This upright tube collects warm air above a lantern's globe and shares it between two side tubes. It also guides the canopy that lifts with the globe. Heights are from the side tubes' common axis.

- Side tubes: 14 mm outside, 12.8 mm bore, entering square from opposite sides.
- Canopy collar: 24.6 mm bore. Its top is 57 mm below the axis at rest, and it slides up 49.5 mm. It must never leave the tube.
- A cap with a 24.06 mm socket closes the top. The socket's edge is 11.4 mm above the axis.
- The bore should have at least 1.3 times the area of both side tubes together.
- About 220 °C, brazed joints, soot.
- Yearly need: 50,000.

Stock steel tube, 24 x 0.5 mm in S235, fits collar and cap as it comes, so it only has to be sawn, drilled in a jig and painted. It slides in the collar with 0.3 mm of play all round.

The 23 mm bore has 415 mm², against 257 mm² for the two side tubes, a ratio of 1.6.

The tube is 75.8 mm long. Its foot is 61 mm below the side tubes' axis, so it still stands 4 mm inside the collar at rest. Its top is 14.8 mm above the axis and enters the cap by 3.4 mm.

Two holes of 14.3 mm face each other on that axis. They leave about 0.15 mm round the side tubes for the braze, and 7.7 mm of whole tube above them, so the cap's edge stays clear of the joints.

The model, in CadQuery:

```python
"""Centre tube, upright, with its foot at z = 0 and the side tubes' axis at z = 61.

ARCH_Z (that axis) and CENTRE_Z (foot and top) are heights above the lantern's base.
"""

import cadquery as cq

ARCH_Z = 330
CENTRE_D, CENTRE_WALL, CENTRE_Z, PORT_D = 24, 0.5, (269, 344.8), 25.4 * 9 / 16

PORTS = (
    cq.Workplane("YZ", origin=(0, 0, ARCH_Z - CENTRE_Z[0]))
    .circle(PORT_D / 2)
    .extrude(CENTRE_D, both=True)
)

result = (
    cq.Workplane("XY")
    .circle(CENTRE_D / 2)
    .circle(CENTRE_D / 2 - CENTRE_WALL)
    .extrude(CENTRE_Z[1] - CENTRE_Z[0])
    .cut(PORTS)
)
```
